This contact carries 200 A from a charging connector to a cable. Datum z = 0 is the front of the piece that holds it from behind; forward is positive.

1. Connector end: 8 mm round, bare metal ending at z = 36.4 mm. An insulating tip, 10.5 mm long and 5.8 mm wide at its nose, is moulded on in front and must not pull off.
2. A rubber sheet with a 12 mm hole lies from z = 0 to 2.4 mm.
3. Housing bore: 11.4 mm, z = 2.4 to 6.4 mm, sealed by a 9 x 1.5 mm O-ring.
4. Holding piece: a pocket 19.3 mm wide and 5 mm deep, then a 15.7 mm hole to z = -26 mm, widening to 16.1 mm at the pocket.
5. A temperature sensor's soft face lies 9.1 mm from the axis, beside the pocket.
6. Cable: 70 mm², for an 11.5 mm crimp bore.
7. Push: 100 N rearward.
8. 40,000 a year.

At 200 A the 8 mm section carries 200 / 50.3 = 4 A/mm², so the pin is ETP copper, silvered over nickel. Cold forming gives the collar and hollow barrel from wire at 40,000 a year; turning finishes the groove and front end.

- **Collar:** 19 x 5 mm, filling the pocket. It spreads 100 N over a 62 mm² ring, 1.6 MPa, and presses 0.4 mm into the sensor's face. Its rear edge is rounded by 0.3 mm: a sharp one would leave an 80 mm² ring, at 1.3 MPa, but could cut that soft face when the holding piece is pushed on.
- **Shoulder:** 12.6 mm, so that the rubber sheet hugs it.
- **Seat:** 11.2 mm, with a 9 mm groove 2.1 mm wide. The cord is squeezed from 1.5 to 1.2 mm, 20%.
- **Barrel:** 15 mm outside and 11.5 mm inside, 18 mm deep. Its 73 mm² wall matches the cable. A chamfer leads the strands in.
- **Front stem:** 3 mm, with a 4 mm barb that keys the moulded tip.

CAD program (build123d, mm):

```python
"""DC pin."""

from math import radians, tan
from build123d import *

PLAY = 0.2
FLANGE_T = 4
DC_D = 8
DC_FLOOR = -6
DC_TIP = 24
STEM_D, STEM_NECK, STEM_H, BARB = 3, 3, 8.5, 0.5
DECK = DC_FLOOR - FLANGE_T  # the housing's face under the gasket; DC_FLOOR, DC_TIP and DECK count from a plane at the brief's z = 12.4
GASKET_GAP = 2.4
DC_SHOULDER = GASKET_GAP + DC_TIP - DECK  # from the pin's collar
DC_TAIL = dict(floor=FLANGE_T, ring=9, cord=1.5, shoulder=12.6, collar=19, collar_t=5, barrel=15, length=24, bore=11.5, depth=18, lead=13.3, seat=17.5, seat_l=9)
SQUEEZE, LEAD_IN, BREAK, DRILL_POINT = 0.2, 0.4, 0.2, 140
COLLAR_ROUND = 0.3  # on the rear edge, which slides along the sensor's soft face
CUT = Mode.SUBTRACT


def turned(*points):
    """A solid of revolution about z from (radius, z) points."""
    with BuildPart() as piece:
        with BuildSketch(Plane.XZ):
            Polygon(*points, align=None)
        revolve(axis=Axis.Z)
    return piece.part


def seat_bore(tail):
    return tail["ring"] + 2 * tail["cord"] * (1 - SQUEEZE)


def seat_diameter(tail):
    return seat_bore(tail) - PLAY


def ring_groove(tail):
    return [GASKET_GAP + FLANGE_T / 2 + side * 0.7 * tail["cord"] for side in (-1, 1)]


def funnel(tail):
    """The chamfer that leads the strands into a barrel."""
    return round((tail["barrel"] - tail["bore"]) / 6, 1)


def barrel_profile(tail):
    """Round, as it is before it is crimped on its lead"""
    barrel, bore, collar, end = tail["barrel"] / 2, tail["bore"] / 2, tail["collar"] / 2, -tail["length"]
    floor = end + tail["depth"]
    return [(0, floor + bore / tan(radians(DRILL_POINT / 2))), (bore, floor), (bore, end + funnel(tail)), (bore + funnel(tail), end),
            (barrel - BREAK, end), (barrel, end + BREAK), (barrel, -tail["collar_t"]), (collar, -tail["collar_t"])]


def seat_profile(tail):
    """The gasket presses the collar back on its ledge, so that nothing floats; the shoulder meets the housing when a connector is pulled."""
    shoulder, seat, stop, root = tail["shoulder"] / 2, seat_diameter(tail) / 2, GASKET_GAP - PLAY / 2, GASKET_GAP + tail["floor"]
    return [(tail["collar"] / 2, 0), (shoulder, 0), (shoulder, stop - BREAK), (shoulder - BREAK, stop), (seat, stop), (seat, root - LEAD_IN), (seat - LEAD_IN / 2, root)]


def contact(tail, nose):
    """A contact pin: origin on the collar's front face, seat and nose toward +z, crimp barrel toward -z."""
    seat, groove, (low, high) = seat_diameter(tail) / 2, tail["ring"] / 2, ring_groove(tail)
    with BuildPart() as pin:
        add(turned(*barrel_profile(tail), *seat_profile(tail), *nose))
        add(turned((groove, low), (seat, low), (seat, high), (groove, high)), mode=CUT)
        collar_edges = pin.edges().filter_by(GeomType.CIRCLE).sort_by(SortBy.LENGTH)[-2:]
        fillet(collar_edges.sort_by(Axis.Z)[0], COLLAR_ROUND)
    return pin.part


def barbed_stem(z):
    r = STEM_D / 2
    return [(r, z), (r, z + STEM_NECK), (r + BARB, z + STEM_NECK), (r + BARB, z + STEM_H - 1), (r, z + STEM_H), (0, z + STEM_H)]


r = DC_D / 2

result = contact(DC_TAIL, [(r, GASKET_GAP + FLANGE_T), (r, DC_SHOULDER - BREAK), (r - BREAK, DC_SHOULDER), *barbed_stem(DC_SHOULDER)])
```
